The middle of a fan wheel needs a part that carries torque from the hub to 37 evenly spaced blades. Up to 12 N m passes through it at 814 rpm. The hub has a 44 mm boss, and behind it a 75 mm flange with four M6 threads on a 61 mm circle. The blades are 0.91 mm sheet, bent through 90° at 19 mm inside radius. Where they cross this part they run from radius 134 to 160 mm, starting 15° off the radial line. Each pulls outward with 87 N and has a step that this part rests on. The wheel may be 328 mm across. It runs in damp air, and 300 are made a year.

Torque and blade pull both act in the plane of the part, so a flat disc of 1.52 mm galvanised steel is enough. Each of the four screws passes on 12/(4 × 0.0305) = 98 N.

The disc is 328 mm in diameter and has 37 curved slots that follow the blades' section, opened by 0.3 mm all round so that the blades slide in. The slots are closed at the outside, with 3.5 mm of rim beyond them, so the metal itself holds the blades against their outward pull.

A 44.2 mm bore centres the disc on the hub's boss, and the screws go through 6.6 mm holes. The laser cuts bore, holes and slots in one setting, which keeps the blades true to the axis and leaves less to balance.

CAD program (FreeCAD, mm):

```python
"""Centre disc."""

from math import cos, radians
import FreeCAD as App
import Part
from FreeCAD import Vector

T_BLADE = 0.91
T_FRAME = 1.52
M6_HOLE = 6.6
BLADES, BLADE_ROOT, BLADE_R, BLADE_ENTRY, BLADE_FLATS = 37, 132, 19, 15, (3, 2)
BLADE_STEP = 2
WHEEL_D = 328
SLOT_PLAY = 0.3
HUB_D = 44
HUB_PCD = 61

Z = Vector(0, 0, 1)

BLADE_LEGS = [BLADE_R + flat for flat in BLADE_FLATS]
# in the wheel, curved forward; from the blade's root
BLADE = (
    App.Placement(Vector(), App.Rotation(Z, BLADE_ENTRY))
    * App.Placement(Vector(BLADE_LEGS[0], 0, 0), App.Rotation(Z, -45))
)


def blade_slot(t):
    """The blade's section above the step in its root, with play all round; the origin is where its two flats would meet."""
    c = cos(radians(45))
    centre = -BLADE_R / c
    root = (BLADE_STEP - BLADE_LEGS[0]) * c - SLOT_PLAY
    tip = (BLADE_FLATS[1] + SLOT_PLAY) * c
    inner = BLADE_R - SLOT_PLAY
    outer = BLADE_R + T_BLADE + SLOT_PLAY

    outer_start = Vector(-outer * c, centre + outer * c, 0)
    outer_end = Vector(outer * c, centre + outer * c, 0)
    inner_start = Vector(inner * c, centre + inner * c, 0)
    inner_end = Vector(-inner * c, centre + inner * c, 0)
    outer_arc = Part.Arc(outer_start, Vector(0, centre + outer, 0), outer_end)
    inner_arc = Part.Arc(inner_start, Vector(0, centre + inner, 0), inner_end)
    tip_flat = Part.makePolygon([
        outer_end,
        outer_end + Vector(tip, -tip, 0),
        inner_start + Vector(tip, -tip, 0),
        inner_start,
    ])
    root_flat = Part.makePolygon([
        inner_end,
        Vector(root, centre + 2 * inner * c + root, 0),
        Vector(root, centre + 2 * outer * c + root, 0),
        outer_start,
    ])
    wire = Part.Wire([outer_arc.toShape(), tip_flat, inner_arc.toShape(), root_flat])
    return Part.Face(wire).extrude(Vector(0, 0, -t))


def slotted_disc(bore, t):
    """Its slots take the blades' section, whose backs lie against their outer walls."""
    slot = blade_slot(t)
    slot.Placement = BLADE * App.Placement(Vector(0, -SLOT_PLAY, 0), App.Rotation())
    slot.translate(Vector(BLADE_ROOT, 0, 0))
    slots = [slot.rotated(Vector(), Z, i * 360 / BLADES) for i in range(BLADES)]
    disc = Part.makeCylinder(WHEEL_D / 2, t, Vector(0, 0, -t))
    disc = disc.cut(Part.makeCylinder(bore / 2, t, Vector(0, 0, -t)))
    return disc.cut(slots)


slotted = slotted_disc(HUB_D + 0.2, T_FRAME)
hole = Part.makeCylinder(M6_HOLE / 2, T_FRAME, Vector(HUB_PCD / 2, 0, -T_FRAME))
disc = slotted.cut([hole.rotated(Vector(), Z, angle) for angle in (45, 135, 225, 315)])

result = disc
Part.show(result)
```
